Inside a crane's hoist we need a carrier for the control electronics, which also holds the end of a plastic cover. 100 a year.

It bolts to an upright aluminium plate. Call u the distance out from that plate, x forward and z up from the hoist's middle. The plate has M6 threads at x = 85, z = −80, −30 and 20. The cover's ribs rest on a front plane at x = 104, with M4 screws from the front at u = 163, z = ±72. The cover leaves ±100 mm of height.

Behind that plane go a power supply, 129 × 97 × 30 mm and 0.34 kg, centred at u = 83, z = −44, with two M3 threads at z = −27.5 and −60.5; and a circuit board, 120 × 76 mm, centred at u = 105, z = 50, on four M3 points 110 × 66 mm apart and 10 mm behind the plane. A 7 mm lead comes through from the front at u = 13, z = 50, and needs room to bend.

Everything sits behind one plane and bolts to one plate, so an angle of sheet with a single bend does the job. It is 2 mm galvanised DX51D, laser-cut and folded, and needs no paint.

The foot is 30 mm deep with three 6.6 mm holes. The panel's front face lies at x = 104 and runs out to u = 178, 15 mm past the cover's screws. It is 186 mm high: the supply reaches down to z = −92.5 and the board up to 88, and the cover allows 100.

The upper corner next to the plate is cut away, 40 mm along u and above z = 32. The lead passes there, and the board only starts at u = 45.

Two 3.4 mm holes take the supply's screws. Four 4.2 mm holes take pressed-in standoffs for the board, and two 5.4 mm holes take clinch nuts for the cover, since 2 mm of sheet is too thin for a good M4 thread.

CAD program (CadQuery, mm):

```python
"""Far chassis. x and z are the brief's; the plate's face lies at y = -57, and u runs from it toward -y."""

import cadquery as cq

PLATE_T = 12
BODY_HALF = 85
FAR_COVER = 207
COVER_SCREW_BACK = 72
COVER_SCREW_Z = 72
BEARER_Y = -45
BEARER_BACK = BEARER_Y - PLATE_T
CHASSIS_X, CHASSIS_T, CHASSIS_HALF, CHASSIS_FOOT, CHASSIS_PAST, CHASSIS_BOLT_X = 104, 2, 93, 30, 15, 85
FAR_BOLTS, FAR_NOTCH = (-80, -30, 20), (40, 32)
PANEL_X, CLINCH_HOLE = CHASSIS_X - CHASSIS_T, 5.4
SUPPLY_AT = (-140, -44)
SUPPLY_SCREWS = 16.5
MAIN_AT = (-162, 50)
MAIN_HOLES = (55, 33)


def corners(x, y):
    return [(x, y), (-x, y), (-x, -y), (x, -y)]


SUPPLY_HOLES = [(SUPPLY_AT[0], SUPPLY_AT[1] + side * SUPPLY_SCREWS) for side in (1, -1)]
MAIN_POSTS = [(MAIN_AT[0] + y, MAIN_AT[1] + z) for y, z in corners(*MAIN_HOLES)]


def cover_screws(cover):
    return [(-(BODY_HALF + cover - COVER_SCREW_BACK), z) for z in (COVER_SCREW_Z, -COVER_SCREW_Z)]


def chassis(seat, cover, bolts, plain):
    """An angle of sheet that carries the electrics and the cover"""
    t, end, toe = CHASSIS_T, -(BODY_HALF + cover - COVER_SCREW_BACK + CHASSIS_PAST), CHASSIS_X - CHASSIS_FOOT
    angle = (
        cq.Workplane("XY")
        .polyline([(toe, seat), (CHASSIS_X, seat), (CHASSIS_X, end), (PANEL_X, end), (PANEL_X, seat - t), (toe, seat - t)])
        .close()
        .extrude(CHASSIS_HALF, both=True)
    )
    angle = angle.edges("|Z").edges(cq.selectors.NearestToPointSelector((CHASSIS_X, seat, 0))).fillet(2 * t)
    angle = angle.edges("|Z").edges(cq.selectors.NearestToPointSelector((PANEL_X, seat - t, 0))).fillet(t)

    # room for the lead that comes in at the front
    notch = cq.Workplane("XY", origin=(0, seat - FAR_NOTCH[0], FAR_NOTCH[1])).box(200, 100, 100, centered=False)
    angle = angle.cut(notch)

    foot = cq.Workplane("XZ", origin=(0, seat - t, 0))
    angle = angle.copyWorkplane(foot).pushPoints([(CHASSIS_BOLT_X, z) for z in bolts]).hole(6.6, 3)

    panel = cq.Workplane("YZ", origin=(CHASSIS_X, 0, 0))
    for d, points in [(CLINCH_HOLE, cover_screws(cover))] + plain:
        angle = angle.copyWorkplane(panel).pushPoints(points).hole(d, 3)
    return angle


result = chassis(BEARER_BACK, FAR_COVER, FAR_BOLTS, [(3.4, SUPPLY_HOLES), (4.2, MAIN_POSTS)])
```
